This is the body of a small indoor mecanum robot; everything else bolts to it. Origin on the floor midway between the wheels, x left, y rearward, z up.

- Four gearmotors bear outward on faces at x = ±49.5, shafts at y = ±72.5, z = 32.5, each with a 7.2 mm boss. Towards the robot's middle each has a 4 mm peg at 11 mm and two M3 screws at 20.6 mm, 8.75 above and below the shaft.
- Wheels: 65 mm across, from x = ±56.5 to ±84.5.
- Decks lie on z = 56, with M4 screws at (±40.5, -81), (±40.5, -9.5), (±40.5, 87.5) and (±20, -10).
- The belly plate's flanges, M3, face outward at x = ±49.5 (y = ±95.5) and ±75 (y = ±33), z = 26.5.
- A 12 mm switch at (58.5, 0), on top.
- Modules peg to the nose: 4 mm, 8 mm grid.
- Leads rise within 30 mm of the centreline.

Each wheel brings up to 15 N, bumps included. 2,000 a year.

Walls, top, nose and covers all meet at the motors and decks, so I fold them from one blank of 1.5 mm 5052-H32. At 2,000 a year a laser and a brake do this without a large die.

The side walls stand at x = 49.5 to 51. A wheel's 15 N acts 20 mm outside them: 300 N mm on a strip only as wide as from shaft to screws, 20.6 mm, is 39 MPa, so 1.5 mm is enough. The motor's boss gets an 8 mm hole and its peg 4.5 mm.

Between the wheels the side walls stop, and the top runs on outward as a wing that folds down to the belly plate's outer flanges. The wing is 78 mm long, which leaves 1 mm to each tyre.

Eight 5.4 mm holes take clinched M4 nuts for the decks. Three windows, 66 mm wide, let the leads up and save mass. The nose has four 4.2 mm holes at 16 mm pitch, every second place of the grid. Gaps of 1.5 mm free the ends of the folds.

CAD program (FreeCAD, mm):

```python
"""Chassis."""

import math
import FreeCAD as App
import Part
from FreeCAD import Vector

X = Vector(1, 0, 0)
Z = Vector(0, 0, 1)
SIDES = (1, -1)  # left, right
SHEET = 1.5
BEND = 2 * SHEET
RELIEF = 1.5
VENT_W, VENT_PITCH = 1.1, 2.15
M2_CLEAR, M3_CLEAR, M4_CLEAR = 2.2, 3.4, 4.5
CLINCH_HOLE = 5.4
GRID, GRID_HOLE = 8, 4.2  # the building-block grid of the add-on modules
WHEEL_R = 32.5
WHEELBASE = 145
TT_HOLES, TT_PEG = [(20.6, 8.75), (20.6, -8.75)], 11
CHASSIS_X, CHASSIS_TOP, CHASSIS_BOTTOM = 51, 56, 19.5
NOSE_Y, NOSE_KNEE, NOSE_TOP_Y, TAIL_Y = -108.5, 43.5, -91.5, 103
SIDE_BEND_Y = -76
BELLY_SCREW_Y, BELLY_SCREW_Z = 95.5, 26.5
COVER_X, COVER_HALF, COVER_KNEE, COVER_SCREW_Y = 76.5, 39, 47.5, 33  # the covers between the wheels are wings of the chassis
SWITCH_X, SWITCH_D = 58.5, 12
TOP_WINDOWS, WINDOW_X = [(-50, -18), (0, 50), (56, 94)], 33  # under the decks
DECK_SCREW_X = 40.5
DECK_FEET = [(-81, -72), (-9.5, -17.5), (87.5, 95)]  # screw, spare hole
STRUT_SCREWS = [(20, -10), (-20, -10)]
DECK_SCREWS = [(s * DECK_SCREW_X, y) for y, _ in DECK_FEET for s in SIDES] + STRUT_SCREWS


def outline(*corners):
    """A face through corners (u, v) or (u, v, radius)."""
    points, turns = [Vector(c[0], c[1], 0) for c in corners], []
    for k, (corner, p) in enumerate(zip(corners, points)):
        radius = corner[2] if len(corner) > 2 else 0
        if not radius:
            turns.append((p,))
            continue
        back = (points[k - 1] - p).normalize()
        on = (points[(k + 1) % len(points)] - p).normalize()
        half = back.getAngle(on) / 2
        setback = radius / math.tan(half)
        middle = p + (back + on).normalize() * (radius * (1 / math.sin(half) - 1))
        turns.append((p + back * setback, middle, p + on * setback))
    edges = []
    for turn, following in zip(turns, turns[1:] + turns[:1]):
        if len(turn) > 1:
            edges.append(Part.Arc(*turn).toShape())
        if (following[0] - turn[-1]).Length > 1e-6:
            edges.append(Part.LineSegment(turn[-1], following[0]).toShape())
    return Part.Face(Part.Wire(edges))


def mirrored(*corners):
    """An outline that is symmetric about u = 0, from its half at +u."""
    return outline(*corners, *[(-c[0], *c[1:]) for c in corners[::-1]])


def rect(u0, v0, u1, v1, radius=0):
    return outline((u0, v0, radius), (u1, v0, radius), (u1, v1, radius), (u0, v1, radius))


def strip(*path):
    """The section of a folded sheet, whose metal lies to the right of the path."""
    points = [Vector(u, v, 0) for u, v in path]
    rights = [(b - a).normalize().cross(Z) for a, b in zip(points, points[1:])]
    near, far = [], []
    for p, a, b in zip(points, rights[:1] + rights, rights + rights[-1:]):
        turn, q = a.cross(b).z, p + (a + b) * (SHEET / (1 + a.dot(b)))
        radii = (0, 0) if abs(turn) < 1e-9 else (BEND, SHEET) if turn < 0 else (SHEET, BEND)
        near.append((p.x, p.y, radii[0]))
        far.append((q.x, q.y, radii[1]))
    return outline(*near, *far[::-1])


def pattern(face, centres):
    return Part.makeCompound([face.translated(Vector(u, v, 0)) for u, v in centres])


def discs(d, centres):
    return pattern(Part.Face(Part.Wire(Part.makeCircle(d / 2))), centres)


def slot(du, dv):
    """A slot with round ends."""
    r = min(du, dv) / 2
    along = Vector(du / 2 - r, dv / 2 - r, 0)
    tip = Vector(along).normalize() * r
    across = Z.cross(tip)
    a, b = along - across, along + across
    c, d = a * -1, b * -1
    return Part.Face(Part.Wire([
        Part.Arc(a, along + tip, b).toShape(),
        Part.LineSegment(b, c).toShape(),
        Part.Arc(c, (along + tip) * -1, d).toShape(),
        Part.LineSegment(d, a).toShape(),
    ]))


def vents(count, length, centre):
    """A row of vent slots along u."""
    return pattern(slot(VENT_W, length), [(centre[0] + (k - (count - 1) / 2) * VENT_PITCH, centre[1]) for k in range(count)])


def level(z):
    """The plane at height z; a sketch on it is (x, y)."""
    return App.Placement(Vector(0, 0, z), App.Rotation())


def side(x):
    """The plane at x, facing +x; a sketch on it is (y, z)."""
    return App.Placement(Vector(x, 0, 0), App.Rotation(Vector(1, 1, 1), 120))


def front(y):
    """The plane at y, facing -y; a sketch on it is (x, z)."""
    return App.Placement(Vector(0, y, 0), App.Rotation(X, 90))


def extruded(plane, face, depth=-SHEET):
    """A face drawn on a plane, extruded along the plane's normal."""
    return face.transformed(plane.toMatrix()).extrude(plane.Rotation.multVec(Z) * depth)


def side_cover():
    """The left wing of the chassis."""
    shoulder = COVER_X - (CHASSIS_TOP - COVER_KNEE)
    gill = outline((-5.5, -3.7, 0.4), (-0.7, -3.7, 0.4), (5.5, 3.7, 0.4), (0.7, 3.7, 0.4))
    section = strip((CHASSIS_X - BEND, CHASSIS_TOP), (shoulder, CHASSIS_TOP), (COVER_X, COVER_KNEE), (COVER_X, CHASSIS_BOTTOM))
    cover = extruded(front(COVER_HALF), section, 2 * COVER_HALF)
    holes = [
        extruded(side(COVER_X), mirrored((26, CHASSIS_BOTTOM), (22, CHASSIS_BOTTOM + 4, 1))),
        extruded(side(COVER_X), pattern(gill, [((k - 2.5) * 8.6, 34.3) for k in range(6)])),
        extruded(side(COVER_X), discs(M3_CLEAR, [(s * COVER_SCREW_Y, BELLY_SCREW_Z) for s in SIDES])),
        extruded(level(CHASSIS_TOP), discs(M3_CLEAR, [(SWITCH_X + a * GRID / 2, b * 4 * GRID) for a in SIDES for b in SIDES])),
    ]
    for s in SIDES:
        row = vents(8, 5, (s * 19, -SWITCH_X)).rotated(Vector(0, 0, 0), Z, 90)
        holes.append(extruded(level(CHASSIS_TOP), row))
    return cover.cut(holes)


flat, fold = CHASSIS_X - BEND, CHASSIS_TOP - BEND
end, gap = TAIL_Y - BEND, COVER_HALF + RELIEF
wall = side(CHASSIS_X)
nose_angle = math.degrees(math.atan2(CHASSIS_TOP - NOSE_KNEE, NOSE_TOP_Y - NOSE_Y))
nose_slope = App.Placement(Vector(0, NOSE_Y, NOSE_KNEE), App.Rotation(X, nose_angle))

# left side
sheets = []
for y0, y1 in ((SIDE_BEND_Y, -gap), (gap, end - RELIEF)):
    sheets.append(extruded(front(y1), strip((flat, CHASSIS_TOP), (CHASSIS_X, CHASSIS_TOP), (CHASSIS_X, fold)), y1 - y0))
sheets.append(extruded(wall, outline(
    (NOSE_Y + 0.5, CHASSIS_BOTTOM, 1), (NOSE_Y + 0.5, NOSE_KNEE, 3), (NOSE_TOP_Y - 1, CHASSIS_TOP - 1, 3), (SIDE_BEND_Y - RELIEF, CHASSIS_TOP - 1),
    (SIDE_BEND_Y - RELIEF, fold), (-gap, fold), (-gap, CHASSIS_BOTTOM, 1))))
sheets.append(extruded(wall, outline(
    (gap, fold), (end - RELIEF, fold), (end - RELIEF, fold - RELIEF), (end + 1, fold - RELIEF), (end + 1, CHASSIS_BOTTOM, 1), (gap, CHASSIS_BOTTOM, 1))))
holes = []
for s in SIDES:  # motor seats
    holes.append(extruded(wall, discs(8, [(s * WHEELBASE / 2, WHEEL_R)])))
    holes.append(extruded(wall, discs(M4_CLEAR, [(s * (WHEELBASE / 2 - TT_PEG), WHEEL_R)])))
    holes.append(extruded(wall, discs(M3_CLEAR, [(s * (WHEELBASE / 2 - u), WHEEL_R + v) for u, v in TT_HOLES] + [(s * BELLY_SCREW_Y, BELLY_SCREW_Z)])))
left = sheets[0].multiFuse(sheets[1:]).cut(holes)
cover = side_cover()

# both sides and the sheet between them
middle = extruded(side(-flat), strip(
    (NOSE_Y, CHASSIS_BOTTOM), (NOSE_Y, NOSE_KNEE), (NOSE_TOP_Y, CHASSIS_TOP), (TAIL_Y, CHASSIS_TOP), (TAIL_Y, CHASSIS_BOTTOM)), 2 * flat)
origin = Vector(0, 0, 0)
chassis = middle.multiFuse([left, cover, left.mirror(origin, X), cover.mirror(origin, X)]).removeSplitter()

holes = [
    extruded(front(NOSE_Y), discs(GRID_HOLE, [(k * GRID, 32) for k in (-3, -1, 1, 3)])),
    extruded(front(NOSE_Y), discs(M2_CLEAR, [(k * 16.5, 24) for k in (-2.5, -1.5, -0.5, 0.5, 1.5, 2.5)])),
]
top = level(CHASSIS_TOP)
for s in SIDES:
    holes.append(extruded(nose_slope, vents(7, 5, (s * 32.5, 11.3))))
    holes.append(extruded(top, pattern(slot(11, GRID_HOLE), [(s * 20, -80.5 + k * GRID) for k in range(3)])))
holes.append(extruded(top, discs(M3_CLEAR, [(i * GRID, -80.5 + k * GRID) for i in (-1, 0, 1) for k in range(3)])))
holes.append(extruded(top, discs(CLINCH_HOLE, DECK_SCREWS)))
holes.append(extruded(top, discs(SWITCH_D + 0.2, [(SWITCH_X, 0)])))
for y0, y1 in TOP_WINDOWS:
    holes.append(extruded(top, rect(-WINDOW_X, y0, WINDOW_X, y1, 4)))
holes.append(extruded(front(TAIL_Y), pattern(rect(-17, 25, 17, 47, 4), [(s * 21, 0) for s in SIDES]), SHEET))

result = chassis.cut(holes)
Part.show(result)
```
